- The white upper body of a reception robot, one smooth form from stem to shoulders. Datum: floor centre, y to the back, z up; millimetres.
- Foot: round spigot, 177.5 across, z 330 to 342, centred on y 26. The body rests on a rim at z 20.
- Screen: centre (0, −85, 952), leaning back 23.5°; M4 screws 169 to each side, 50 up and down, 13 under the chest guard's face.
- Guard: four hooks, 9 × 8, 166 to each side, 80 below and 165 above the screen's centre. Six magnets on M3 studs, across and up from that centre: (±166, 0), (±166, 120) and (±84, −214). Two M4 screws through the back at x ±44, y 255, z 1,207.
- Microphone and depth camera, 90 wide: on two M3 screws, 18 to each side and 238 below the screen's centre.
- Cover behind the neck: two M3 screws at x ±18, y 237, z 1,218.
- Arms: turning collars, 90 across, pass the flanks at y 113, z 1,122.
- Frame: two screws with 8 mm shoulders at x ±28, y 251, z 1,140. It must not carry the skin's growth.
- Back: flat, leaning 3.5°, with a hatch to boards 160 wide.
- Load: screen 3.6 kg; 70 N at the chest's top.
- Indoors, 10 to 30 °C; 24 a year.

A closed, swelling form of this size at 24 a year suits rotational moulding: one mould, an even 5 mm wall and no seams. HDPE is white right through and needs no paint. The openings are routed afterwards.

HDPE moves, so I allow 0.6% for warmth and creep. Over the 1,120 mm from rim to frame screws that is 6.7 mm. The two slots there let the 8 mm shoulders travel 7.15 mm each way, and the collars get 106 mm holes.

The stem has a socket of 177.7 mm, 12 mm deep, over the foot's spigot, to be welded all round. Only about 2 mm of wall is left there. 70 N some 880 mm higher is 62 N m, or about 1.1 MPa, which HDPE bears easily.

Round the chest opening the wall turns in to a flange 13 mm under the guard's face. It takes the screen's inserts and four slots of 11 × 16 mm for the hooks.

CAD program (build123d, mm):

```python
"""Torso shell."""

import math
from functools import cache
from build123d import *

def sin(a):
    return math.sin(math.radians(a))


def cos(a):
    return math.cos(math.radians(a))


def tan(a):
    return math.tan(math.radians(a))


LEFT, RIGHT = SIDES = (1, -1)
SPOKES = (-30, 90, 210)
CLEAR = {2: 2.4, 2.5: 2.9, 3: 3.4, 4: 4.5, 5: 5.5, 6: 6.6, 8: 9}  # ISO 273, medium
GLUE = 0.1
RIM_Z, RIM_ROUND = 20, 8
BODY_WALL = 5
FOOT_ROWS = [(28, 451, 110, 1.5, 158, 0), (65, 447, 105, 2, 153, 0), (102, 435, 93, 4, 146, 1), (134, 409, 74, 7, 137, 3), (158, 361, 56, 11, 128, 6),
             (177, 298, 48, 16, 120, 10), (195, 226, 50, 21, 113, 15), (218, 162, 59, 26, 106, 19), (252, 117, 76, 29, 99, 23), (292, 98, 89, 30, 93, 25)]
STEM_Z, STEM_R, STEM_Y = 335, 91, 26
JOINT_Z, LAP_D, LAP, CLOSED_END = 330, 177.5, 12, 14  # foot and torso are lapped and hot-gas welded all round here; the weld's groove and its bead, dressed flush, are left out
FLARE_ROWS = [(STEM_Z, 0), (400, 0.055), (480, 0.215), (570, 0.44), (660, 0.66), (760, 0.83), (880, 0.95), (1000, 1), (1120, 1), (1250, 0.94)]
SCREEN_Y, SCREEN_Z, LEAN = -85, 952, 23.5
BEND_AT, BEND_R, TOP_SLOPE, CROWN = 180, 140, 12.5, 6
RIM_ROWS = [(0, -257), (62, -254), (120, -241), (162, -211), (183, -155), (193, -60), (197, 40), (196, 140), (191, 230), (180, 315), (162, 385), (130, 440), (72, 474), (0, 483)]
RIM_STEPS = 24
DECK, DECK_ROUND = 13, 9  # the shell's flange under the shield
CHEST_OPENING = [(157, -192), (157, 290), (145, 365), (116, 420), (60, 456)]
CAMERA_NOTCH = [(54, -229.5), (54, -175)]  # in its lower edge, for the depth camera
CHEST_DRAW = (LEAN + 90 - TOP_SLOPE) / 2  # halfway between the screen's normal and the shoulders'
BACK_Y, BACK_Z, BACK_LEAN = 240, 960, 3.5  # the flat on the back
SHOULDER_HOLE = 106
SHOULDER_HOLE_X = 155
SHOULDER_HOLE_Z = 1123
SLIDE_SLOT = 8.3
VESA = 100
BRACKET_SCREW = 169
MAGNET_SPOTS = [(side * x, s) for side in SIDES for x, s in ((166, 0), (166, 120), (84, -214))]
HOOK_SLOT = (11, 16)
HOOK_SPOTS = [(side * 166, s) for side in SIDES for s in (-80, 165)]
LUG_X = 44
LUG_SCREW_Y = 247
SPOT_FACE = (9, 3.2)
SPEAKER_S = 345
MIC_S = -238
MIC_PITCH = 36
NAPE_SCREWS = [(side * 18, 120) for side in SIDES]
HATCH_OPENING = [(26, -213), (55, -176), (72, -108), (79, 0), (74, 98), (66, 134)]
HATCH_SCREWS = [(side * x, y) for side in SIDES for x, y in ((20, -221), (72, -140), (86.5, 0), (78, 118))]
TIE_X, TIE_DOWN, TIE_TRAVEL, BUFFER = 28, 30, 14, (16, 3)
SHOULDER = (241, 113, 1116)
NECK_Z = 1170


def slopes(points, steps=None):
    """Tangents of the smooth curve through points: an open one with the given steps between them, or a closed one with even steps."""
    n, out = len(points), []
    for values in zip(*points):
        d = [0.0] * n
        for _ in range(22):
            for k in range(n):
                if steps:
                    near = [(i, 1 / steps[min(i, k)]) for i in (k - 1, k + 1) if 0 <= i < n]
                    d[k] = sum(w * (3 * w * (values[i] - values[k]) * (i - k) - d[i]) for i, w in near) / (2 * sum(w for _, w in near))
                else:
                    d[k] = (3 * (values[(k + 1) % n] - values[k - 1]) - d[k - 1] - d[(k + 1) % n]) / 4
        out.append(d)
    return list(zip(*out))


def curve(rows):
    """The smooth function through rows of (x, value)."""
    steps = [b[0] - a[0] for a, b in zip(rows, rows[1:])]
    rates = [d for _, d in slopes(rows, steps)]

    def value(x):
        k = max(min(sum(r[0] <= x for r in rows) - 1, len(steps) - 1), 0)
        t, h = (x - rows[k][0]) / steps[k], steps[k]
        return (1 - t) ** 2 * ((1 + 2 * t) * rows[k][1] + t * h * rates[k]) + t * t * ((3 - 2 * t) * rows[k + 1][1] + (t - 1) * h * rates[k + 1])
    return value


def spaced(fine, count, measure=math.dist):
    """count + 1 points at even steps along a fine line."""
    run = [0]
    for a, b in zip(fine, fine[1:]):
        run.append(run[-1] + measure(a, b))
    spots = [(min(sum(r <= s for r in run), len(run) - 1), s) for s in (run[-1] * k / count for k in range(count + 1))]
    return [tuple(u + (v - u) * (s - run[i - 1]) / (run[i] - run[i - 1]) for u, v in zip(fine[i - 1], fine[i])) for i, s in spots]


def both_halves(side):
    """A closed outline from its half, which starts and ends on x = 0."""
    return [(0, side[0][1]), *side[1:-1], (0, side[-1][1]), *[(-x, y) for x, y in side[-2:0:-1]]]


def meridians(rings):
    """For each place round the rings, the control points of the smooth line that runs through all of them."""
    steps = [sum(map(math.dist, a, b)) / len(a) for a, b in zip(rings, rings[1:])]
    lines = []
    for nodes in zip(*rings):
        p, d = [Vector(v) for v in nodes], [Vector(v) for v in slopes(nodes, steps)]
        lines.append([p[0]] + [v for k, h in enumerate(steps) for v in (p[k] + d[k] * h / 3, p[k + 1] - d[k + 1] * h / 3, p[k + 1])])
    return lines


def rounding(a, corner, b):
    """The control points that carry a meridian from a round a corner to b."""
    return [a + (corner - a) * 0.6, b + (corner - b) * 0.6, b]


def around(lines, row):
    return [Vector(v) for v in slopes([tuple(line[row]) for line in lines])]


def inset(lines, wall):
    """The meridians of the surface that lies one wall further in."""
    last, out = len(lines[0]) - 1, [list(line) for line in lines]
    for row in range(0, last + 1, 3):
        for line, new, across in zip(lines, out, around(lines, row)):
            new[row] = line[row] - across.cross(line[min(row + 1, last)] - line[max(row - 1, 0)]).normalized() * wall
    for line, new in zip(lines, out):
        for row in range(0, last, 3):
            a, b = new[row] - line[row], new[row + 3] - line[row + 3]
            mitre = (a + b) / (1 + a.dot(b) / wall ** 2) if wall else a
            new[row + 1], new[row + 2], _ = (p + shift for p, shift in zip(line[row + 1:], rounding(a, mitre, b)))
    return out


def net(lines):
    """The control points of the surface through the meridians, ring by ring."""
    n, rings = len(lines), []
    for row in range(len(lines[0])):
        d = around(lines, row)
        rings.append([v for j in range(n) for v in (lines[j][row], lines[j][row] + d[j] / 3, lines[(j + 1) % n][row] - d[(j + 1) % n] / 3)] + [lines[0][row]])
    return rings


def patches(rings):
    return [Face.make_bezier_surface([r[j:j + 4] for r in rings[i:i + 4]]) for i in range(0, len(rings) - 1, 3) for j in range(0, len(rings[0]) - 1, 3)]


def flat_cap(ring):
    return Face(Wire([Edge.make_bezier(*ring[j:j + 4]) for j in range(0, len(ring) - 1, 3)]))


def sewn(faces):
    solid = Solid(Shell(faces))
    return solid if solid.volume > 0 else Solid(solid.wrapped.Reversed())


def beyond(plane, reach=400):
    """What lies near a plane's origin on the side to which its normal points."""
    return Solid.make_box(2 * reach, 2 * reach, reach, plane.shift_origin(plane.from_local_coords((-reach, -reach))))


def chest_turn(s):
    return min(max(math.degrees((s - BEND_AT) / BEND_R), 0), 90 - LEAN - TOP_SLOPE)


def crown(s):
    t = min(max(s / BEND_AT - 1, 0), 1)
    return CROWN * t * t * (3 - 2 * t) / BEND_AT ** 2


def chest(x, s, lift=0):
    """A point of the chest: x across, s up the slope from the middle of the screen, lift above the shield's face."""
    turn, r = chest_turn(s), BEND_R + lift - crown(s) * x * x
    a, rest = LEAN + turn, s - BEND_AT - math.radians(turn) * BEND_R
    return Vector(x, SCREEN_Y + BEND_AT * sin(LEAN) + BEND_R * cos(LEAN) - r * cos(a) + rest * sin(a), SCREEN_Z + BEND_AT * cos(LEAN) - BEND_R * sin(LEAN) + r * sin(a) + rest * cos(a))


def chest_plane(rise, origin):
    """A plane whose normal points forward, and upward by rise."""
    return Plane(origin, x_dir=(1, 0, 0), z_dir=(0, -cos(rise), sin(rise)))


SCREEN_PLANE, TOP_PLANE, DRAW_PLANE = chest_plane(LEAN, chest(0, 0)), chest_plane(90 - TOP_SLOPE, chest(0, SPEAKER_S)), chest_plane(CHEST_DRAW, chest(0, BEND_AT))
BACK_PLANE = Plane((0, BACK_Y, BACK_Z), x_dir=(-1, 0, 0), z_dir=(0, cos(BACK_LEAN), -sin(BACK_LEAN)))


def chest_cap(ring, flat=False):
    """Spans a ring that lies on the chest from side to side, with the chest's crown; flat: with one plane face round the screen."""
    def rise(point):
        s = SCREEN_PLANE.to_local_coords(point).Y
        for _ in range(12):
            s += (point - chest(0, s)).dot(chest(0, s + 0.5) - chest(0, s - 0.5))
        return (chest(0, s, 1) - chest(0, s)) * (crown(s) * point.X ** 2 * 4 / 3)
    rows = [[a, a + (b - a) / 3 + rise(a), b + (a - b) / 3 + rise(a), b] for a, b in zip(ring[:len(ring) // 2 + 1], ring[::-1])]
    if not flat:
        return patches(rows)
    k = (sum(SCREEN_PLANE.to_local_coords(row[0]).Y < BEND_AT for row in rows) - 1) // 3 * 3
    return [flat_cap(ring[:k + 1] + rows[k][1:3] + ring[-k - 1:]), *patches(rows[k:])]


def levelled(ring, lift):
    """The ring with all that lies beside the screen in one true plane."""
    return [p - SCREEN_PLANE.z_dir * (q.Z - lift) if (q := SCREEN_PLANE.to_local_coords(p)).Y < BEND_AT else p for p in ring]


def under_chest(lift):
    """All that lies under the chest's middle line, drawn straight across."""
    end = BEND_AT + math.radians(90 - LEAN - TOP_SLOPE) * BEND_R
    p = [chest(0, s, lift) - Vector(260, 0, 0) for s in (-380, BEND_AT, (BEND_AT + end) / 2, end, 620)]
    p += [Vector(-260, y, STEM_Z) for y in (p[4].Y, p[0].Y)]
    edges = [Edge.make_three_point_arc(*p[1:4]), *(Edge.make_line(p[k], p[(k + 1) % 7]) for k in (3, 4, 5, 6, 0))]
    return Solid.extrude(Face(Wire(edges)), (520, 0, 0))


@cache
def rim(inward=0):
    """The rim of the chest as (x, s), from the bottom up the left side and down the right."""
    loop = Edge.make_spline(both_halves(RIM_ROWS), periodic=True)
    closer_in_the_bend = lambda a, b: math.hypot(b[0] - a[0], (b[1] - a[1]) * (0.6 if a[1] < BEND_AT - 40 else 1.15))
    ring = both_halves(spaced([tuple(loop @ (k / 400))[:2] for k in range(201)], RIM_STEPS, closer_in_the_bend))
    return [(x - inward * ds / math.hypot(dx, ds), s + inward * dx / math.hypot(dx, ds)) for (x, s), (dx, ds) in zip(ring, slopes(ring))]


def foot_ring(z, tip, nose, taper, valley, middle):
    """A level ring of the foot, from the front valley round by the left."""
    fine = [(tip - nose + nose * cos(a), nose * sin(a)) for a in ((90 - taper) * k / 30 for k in range(30))]
    a, d = Vector(tip - nose + nose * sin(taper), nose * cos(taper)), Vector(valley * cos(60), valley * sin(60))
    flank = Edge.make_bezier(a, a + Vector(-cos(taper), sin(taper)) * (d - a).length * 0.4, d + Vector(sin(60), -cos(60)) * (d - a).length * 0.27, d)
    half = spaced(fine + [tuple(flank @ (k / 40))[:2] for k in range(41)], RIM_STEPS // 3)
    lobe = [(u, -v) for u, v in half[:0:-1]] + half[:-1]
    return [(u * cos(turn) - v * sin(turn), middle + u * sin(turn) + v * cos(turn), z) for turn in SPOKES for u, v in lobe]


@cache
def body_lines():
    flare, lowest = curve(FLARE_ROWS), chest(*RIM_ROWS[0]).Z
    torso = [[] for _ in range(10)]
    for j, (x, s) in enumerate(rim()):
        top, stem = chest(x, s, -DECK), Vector(STEM_R * sin(180 * j / RIM_STEPS), STEM_Y - STEM_R * cos(180 * j / RIM_STEPS))
        for ring, t in zip(torso, (0, 0.08, 0.17, 0.27, 0.38, 0.5, 0.63, 0.76, 0.88, 1)):
            z = STEM_Z + (top.Z - DECK_ROUND / sin(LEAN + chest_turn(s)) - STEM_Z) * t ** ((1 + top.Z / lowest) / 2)
            ring.append((*tuple(stem + (top - stem) * flare(z) / flare(top.Z))[:2], z))
    lines = meridians([foot_ring(*row) for row in FOOT_ROWS] + torso)
    for line, across, corner, flange in zip(lines, around(lines, 0), rim(), rim(DECK_ROUND)):
        floor = Vector(line[0].X, line[0].Y, RIM_Z)
        line[:0] = rounding(line[0], floor, floor + Vector(-across.Y, across.X).normalized() * RIM_ROUND)[::-1]
        line += rounding(line[-1], chest(*corner, -DECK), chest(*flange, -DECK))
    return lines


@cache
def body_form(wall=0):
    """The outside of foot, stem and torso as one solid, or the room that lies one wall further in."""
    rings = net(inset(body_lines(), wall))
    rings[-1] = levelled(rings[-1], -DECK - wall)
    return sewn([flat_cap(rings[0]), *patches(rings), *chest_cap(rings[-1], flat=True)]).cut(beyond(BACK_PLANE.offset(-wall))).solid()


def rounded(points, radius):
    """A polygon with rounded corners; radius is one for all, or one for each."""
    radii = radius if isinstance(radius, list) else [radius] * len(points)
    with BuildSketch() as sketch:
        Polygon(*points, align=None)
        for point, r in zip(points, radii):
            if r:
                fillet(sketch.vertices().sort_by_distance(point)[0], r)
    face = sketch.face()
    return face if face.normal_at().Z > 0 else -face


def mirrored(side):
    """A polygon from its half on +x."""
    return [*side, *[(-x, y) for x, y in side[::-1]]]


def corners(width, height, at=(0, 0)):
    return [(at[0] + a * width / 2, at[1] + b * height / 2) for a in SIDES for b in SIDES]


def rod(start, way, d, length):
    return Solid.make_cylinder(d / 2, length, Plane(start, z_dir=way))


def block(x, y, z):
    """A box between (from, to) on each axis."""
    return Solid.make_box(x[1] - x[0], y[1] - y[0], z[1] - z[0], Plane((x[0], y[0], z[0])))


UP = (Align.CENTER, Align.CENTER, Align.MIN)
DOWN = (Align.CENTER, Align.CENTER, Align.MAX)
SCREEN_SCREWS = corners(2 * BRACKET_SCREW, VESA)
TIE_CORNER = (NECK_Z - BACK_Z) / cos(BACK_LEAN) - (BODY_WALL + BUFFER[1]) * tan(BACK_LEAN)  # up the back, to the neck plate's top
TIE_SCREWS = [(side * TIE_X, TIE_CORNER - TIE_DOWN) for side in SIDES]
MIC_SCREWS = [(side * MIC_PITCH / 2, MIC_S) for side in SIDES]
LUG_SCREWS = [(side * LUG_X, LUG_SCREW_Y) for side in SIDES]
DECK_PLANE = SCREEN_PLANE.offset(-DECK)
NAPE_PLANE = TOP_PLANE.offset(-DECK)
DECK_HOLES = {"inserts": (5, SCREEN_SCREWS), "microphone": (6, [(0, MIC_S)]), "small inserts": (4, MAGNET_SPOTS + MIC_SCREWS)}
BACK_HOLES = {"inserts": (5, HATCH_SCREWS)}
NAPE_HOLES = {"small inserts": (4, NAPE_SCREWS)}


def chest_opening():
    radii = [12, 200, 150, 100, 100]
    return rounded([tuple(DRAW_PLANE.to_local_coords(chest(x, s, -DECK)))[:2] for x, s in mirrored(CHEST_OPENING)], radii + radii[::-1])


def camera_notch():
    return rounded(mirrored(CAMERA_NOTCH), 10.5)


def hatch_opening():
    radii = [12, 60, 150, 250, 150, 12]
    return rounded(mirrored(HATCH_OPENING), radii + radii[::-1])


def tie_slots():
    with BuildSketch() as slots:
        with Locations(TIE_SCREWS):
            SlotCenterToCenter(TIE_TRAVEL, SLIDE_SLOT, rotation=90)
    return slots.faces()


def hook_slots():
    with BuildSketch() as slots:
        with Locations(HOOK_SPOTS):
            RectangleRounded(*HOOK_SLOT, 2.1)
    return slots.faces()


def drilled(plane, holes):
    return [rod(plane.from_local_coords((*spot, 1)), -plane.z_dir, d, BODY_WALL + 2) for d, spots in holes.values() for spot in spots]


def body_between(low, high, wall=0):
    return body_form(wall) & block((-500, 500), (-500, 500), (low + wall, high - wall))


def torso_form(wall=0):
    return body_between(JOINT_Z - CLOSED_END, 1500, wall)


openings = [Solid.extrude(DRAW_PLANE.offset(50) * chest_opening(), DRAW_PLANE.z_dir * -320).cut(under_chest(-DECK - 3 * BODY_WALL)),
            *[Solid.extrude(DECK_PLANE.offset(1) * face, DECK_PLANE.z_dir * (-BODY_WALL - 2)) for face in (camera_notch(), *hook_slots())],
            *[rod(BACK_PLANE.from_local_coords(spot), -BACK_PLANE.z_dir, d, depth) for spot in LUG_SCREWS for d, depth in (SPOT_FACE, (CLEAR[4], 2 * BODY_WALL))],
            *[Solid.extrude(BACK_PLANE.offset(1) * face, BACK_PLANE.z_dir * (-BODY_WALL - 2)) for face in (hatch_opening(), *tie_slots())],
            *[rod((side * SHOULDER_HOLE_X, SHOULDER[1], SHOULDER_HOLE_Z), (side, 0, 0), SHOULDER_HOLE, 50) for side in SIDES]]
with BuildPart() as shell:
    add(torso_form())
    add(torso_form(BODY_WALL), mode=Mode.SUBTRACT)
    with Locations((0, STEM_Y, JOINT_Z)):
        Cylinder(LAP_D, 2 * CLOSED_END, align=DOWN, mode=Mode.SUBTRACT)
        Cylinder(LAP_D / 2 + GLUE, LAP + GLUE, align=UP, mode=Mode.SUBTRACT)
    add(openings + drilled(DECK_PLANE, DECK_HOLES) + drilled(BACK_PLANE, BACK_HOLES) + drilled(NAPE_PLANE, NAPE_HOLES), mode=Mode.SUBTRACT)

result = shell.part
```
